Datum: the frame plate's top, on the rover's centreline, directly under one pair of the circuit board's holes.

- The part bridges one end of a battery, keeps it in place, and carries half of a circuit board.
- Battery: 106 mm wide, 28 mm high, 134 mm long, 720 g. It lies on the plate, and its end is 18 mm from the datum. It should be held softly, by 3 mm foam pads squeezed to 2 mm.
- Board: M3 holes 44 mm to each side, underside 38 mm above the plate.
- Plate: M3 threads 67 mm to each side.
- Load: the rover is turned over for service, so each bridge holds half the battery, 3.5 N, and the board.
- It must lift off upward. Two a year.

A bridge with feet, a roof and one end stop is a folded strip, so it is cut by laser from 2 mm 5052-H32 and bent. This alloy takes a 2 mm inside radius without cracking.

The battery and its pads set the inside: 106 + 2 x 2 = 110 mm wide and 28 + 2 = 30 mm high. An end tab, 80 mm wide, turns down 18 mm from the roof and stands 2 mm off the battery's end. Two bridges, facing each other, hold it lengthwise without a strap.

The strip is 34 mm wide. With 3.5 N in the middle of a 110 mm span the stress is 97 / 22.7 = 4 MPa, so thickness is set by bending and by the press-in standoffs, not by load.

Two 4.2 mm holes take those standoffs, 8 mm long, which bring the board to its height. The feet have 3.6 mm holes, to allow for bending error.

CAD program (CadQuery, mm):

```python
"""Bulkhead."""

import cadquery as cq

BATTERY = (106, 134, 28)
PAD_GAP = 2
HAT_H = BATTERY[2] + PAD_GAP
HAT_T, HAT_W, HAT_FOOT, HAT_TAB, HAT_SCREW_X, HAT_HOLE = 2, 32, 74, (80, 18), 67, 3.6
BOARD_HOLES = (88, 98)
STANDOFF_D = 4.2

HAT_X, HAT_END = BATTERY[0] / 2 + PAD_GAP, (BOARD_HOLES[1] - BATTERY[1]) / 2 - PAD_GAP  # inner faces of its sides and of its end tab

# A bridge over one end of the battery that carries the main board
t, h, x, y = HAT_T, HAT_H, HAT_X, HAT_END
bridge = (
    cq.Workplane("XZ", origin=(0, HAT_W / 2, 0))
    .moveTo(0, h + t)
    .lineTo(x - t, h + t)
    .tangentArcPoint((x + t, h - t), relative=False)
    .lineTo(x + t, 2 * t)
    .tangentArcPoint((x + 2 * t, t), relative=False)
    .lineTo(HAT_FOOT, t)
    .lineTo(HAT_FOOT, 0)
    .lineTo(x + 2 * t, 0)
    .tangentArcPoint((x, 2 * t), relative=False)
    .lineTo(x, h - t)
    .tangentArcPoint((x - t, h), relative=False)
    .lineTo(0, h)
    .close()
    .extrude(HAT_W / 2 - y - t)
    .mirror("YZ", union=True)
)
tab = (
    cq.Workplane("YZ")
    .moveTo(y + 3 * t, h)
    .lineTo(y + 3 * t, h + t)
    .lineTo(y + t, h + t)
    .tangentArcPoint((y - t, h - t), relative=False)
    .lineTo(y - t, h - HAT_TAB[1])
    .lineTo(y, h - HAT_TAB[1])
    .lineTo(y, h - t)
    .tangentArcPoint((y + t, h), relative=False)
    .close()
    .extrude(HAT_TAB[0] / 2, both=True)
)

result = (
    bridge.union(tab)
    .copyWorkplane(cq.Workplane("XY", origin=(0, 0, h + t)))
    .rarray(BOARD_HOLES[0], 1, 2, 1)
    .hole(STANDOFF_D)
    .copyWorkplane(cq.Workplane("XY", origin=(0, 0, h + t)))
    .rarray(2 * HAT_SCREW_X, 1, 2, 1)
    .hole(HAT_HOLE)
)
```
